Design the anticlockwise propeller, seen from above, for a heavy camera drone.

- Diameter 9 inch (228.6 mm), pitch 5 inch.
- Thrust about 30 N at 16,000 rpm; torque up to 0.55 N m.
- It sits on a serrated metal face 14 mm across. A 5 mm shaft stands 17.5 mm out from that face and must also carry a 1 mm washer and a 6.2 mm locknut. The motor's bell round the face is 37 mm across and lies 0.8 to 1.5 mm behind it.
- Half of these propellers hang under their motors, still the same way up, so there the hub's top end meets the face.
- Neighbouring propellers turn 46 mm away, tip to tip.
- It must be balanced after making, and crews replace it often.
- 800 a year, plus spares.

Frequent replacement calls for a moulded part, and 30 N at 16,000 rpm calls for a stiff one, so it is PA6 with 30% glass.

Three blades carry the thrust within the fixed diameter. The chord is widest near 35 mm radius, at 29 mm, and narrows to about 7 mm at the tip, while thickness falls from 4 mm to 1 mm. At 86 mm radius the blade stands at 13 degrees, which is the 5 inch pitch. The blades rise slightly towards their tips, so that spin pulls against the bending from thrust. Peak stress is estimated at 40 MPa, still to be tested.

From 27 mm radius outwards the trailing edges are 0.4 to 0.5 mm thick, so that the mould fills. A 1.5 mm fillet joins blade to hub. The hub is 14 mm across and 9 high, with its side crowned 0.2 mm to leave both mould halves. The 5.05 mm bore is reamed. The propeller is then balanced on a mandrel, by sanding the heavy blade's face.

The model, in CadQuery:

```python
"""Propeller CCW. The origin is the middle of the hub: the motor's serrated face lies at z = -4.5, or at z = 4.5 where the propeller hangs under its motor."""

import math
import cadquery as cq

PROP_D, BLADES, HUB_D, HUB_H, HUB_BORE, HUB_CROWN, ROOT_FILLET, CAMBER = 228.6, 3, 14, 9, 5.05, 0.2, 1.5, 0.035
BLADE_ROWS = [  # radius, leading and trailing edge across, their heights, thickness, the trailing edge's thickness
    (-2, 4.8, -4.8, 0.8, -0.8, 4.6, 2.4), (5, 4.9, -4.9, 1.3, -1.3, 4.5, 2), (12, 5.8, -6.2, 2.6, -2.8, 4.1, 1.2), (19, 8, -9.5, 4.7, -4.4, 3.5, 0.6),
    (27, 11, -12, 7.2, -6, 3, 0.5), (35, 12, -13, 7.7, -6.3, 2.7, 0.5), (46, 11.5, -12.5, 6.1, -4.5, 2.4, 0.5), (58, 10.3, -11.2, 4.8, -2.7, 2.1, 0.4), (72, 8.7, -9.5, 3.8, -1.3, 1.8, 0.4),
    (86, 7, -7.8, 3.2, -0.3, 1.5, 0.4), (100, 5.3, -5.8, 2.6, 0.4, 1.2, 0.4), (114, 3.4, -3.8, 2.1, 0.8, 1, 0.4), (132, 2, -2, 1.7, 1.1, 0.8, 0.4)]


def blade_point(row, hand, f, side=0):
    """At the share f of the chord from the nose: on the blade's back (side 1), mean line (0) or face (-1). The aerofoil has a round nose and is thickest at a third."""
    radius, lead, trail, high, low, thick, edge = row
    half = math.sqrt(abs(f)) * (1.3 * thick * (1 - f) + edge * f / 2)
    return cq.Vector(radius, hand * (lead + f * (trail - lead)), high + f * (low - high) + CAMBER * (lead - trail) * 4 * f * (1 - f) + side * half)


def blade_section(row, hand):
    steps = [k / 5 for k in range(-5, 6)]
    skin = cq.Edge.makeSpline([blade_point(row, hand, u * u, math.copysign(1, u)) for u in steps], parameters=steps)
    tail = cq.Edge.makeSpline([skin.endPoint(), skin.startPoint()], tangents=[skin.tangentAt(1), skin.tangentAt(0)])
    return cq.Wire.assembleEdges([skin, tail])


hand = 1
bored = True

r, h = HUB_D / 2, HUB_H / 2
# the cylinders' seams are turned away from the blade
blade = (
    cq.Workplane(obj=cq.Solid.makeLoft([blade_section(row, hand) for row in BLADE_ROWS]))
    .intersect(cq.Workplane("XY").cylinder(40, PROP_D / 2).rotate((0, 0, 0), (0, 0, 1), 180))
    .cut(cq.Workplane("XY").cylinder(40, r - 0.6).rotate((0, 0, 0), (0, 0, 1), 180))
)

# the hub's seam lies midway between two blades
prop = (
    cq.Workplane("XZ")
    .moveTo(0, -h)
    .lineTo(r - HUB_CROWN, -h)
    .threePointArc((r, 0), (r - HUB_CROWN, h))
    .lineTo(0, h)
    .close()
    .revolve(360, (0, 0), (0, 1))
    .rotate((0, 0, 0), (0, 0, 1), 180 / BLADES)
)
for k in range(BLADES):
    prop = prop.union(blade.rotate((0, 0, 0), (0, 0, 1), k * 360 / BLADES))

# the blade roots on the hub's crowned side
prop = (
    prop.edges(cq.selectors.BoxSelector((-r - 1, -r - 1, -h), (r + 1, r + 1, h)))
    .edges("%BSPLINE")
    .fillet(ROOT_FILLET)
)
if bored:
    prop = prop.cut(cq.Workplane("XY").circle(HUB_BORE / 2).extrude(HUB_H, both=True))

result = prop
```
